Where the leads leave the outer end of a quadcopter's arm tube for the motor controller, something must grip them, because folding the arm tugs at the slack inside and the controller's plug may not feel it. The tube's bore is 44 mm. Two power leads of 8 mm diameter, in braided sleeves, pass 5 mm above and 5 mm below its axis, and a signal cable of 4 mm passes 14 mm below it, all on the vertical centre line. The leads are finished before this part goes on, so it can't be threaded over their ends. It shakes with the motor and sees rain and dust. The product has four arms, so 400 are needed a year.

Rubber grips sleeved leads without cutting them, and EPDM stands up to weather. A flat shape from 10 mm sheet can be cut by water jet, which needs no tool and is cheap for 400 a year. A steel-rule die won't do: in rubber so thick it dishes the edges, and it can't clear a 1 mm slit or a 3.4 mm hole.

The disc is 44.6 mm across, 0.6 mm over the bore, so it is squeezed when pushed in, and it is glued there. The holes are 0.6 mm under their leads, at 7.4, 7.4 and 3.4 mm, and the same squeeze presses them shut round the leads.

A 1 mm slit runs from each hole to the rim so that finished leads can be laid in sideways. The slits leave on alternate sides, which shares their gaps between both halves of the disc. Between the holes there remain 2.6 and 3.6 mm of rubber. These two webs alone hold the disc in one piece, so it must be opened gently when the leads are laid in.

CAD program (CadQuery, mm):

```python
"""Tube grommet."""

import cadquery as cq

LEAD_D = {"plus": 8, "minus": 8, "signal": 4}
GROMMET_T = 10
GROMMET_SLIT = 1
GRIP = 0.6
MOUTH_Z = {"plus": 5, "minus": -5, "signal": -14}  # where the leads leave the tube
TUBE_BORE = 44


def make_tube_grommet():
    """Grips each lead where it leaves the tube, so that the fold never pulls on the controller's plug. Drawn flat: y is up, and z runs along the tube's axis"""
    grommet = cq.Workplane("XY").circle((TUBE_BORE + GRIP) / 2).extrude(GROMMET_T)
    for n, (lead, height) in enumerate(MOUTH_Z.items()):
        side = (1, -1)[n % 2]
        hole = cq.Workplane("XY").center(0, height).circle((LEAD_D[lead] - GRIP) / 2).extrude(GROMMET_T)
        slit = (
            cq.Workplane("XY")
            .center(side * TUBE_BORE / 2, height)
            .rect(TUBE_BORE, GROMMET_SLIT)
            .extrude(GROMMET_T)
        )
        grommet = grommet.cut(hole).cut(slit)
    return grommet


result = make_tube_grommet()
```
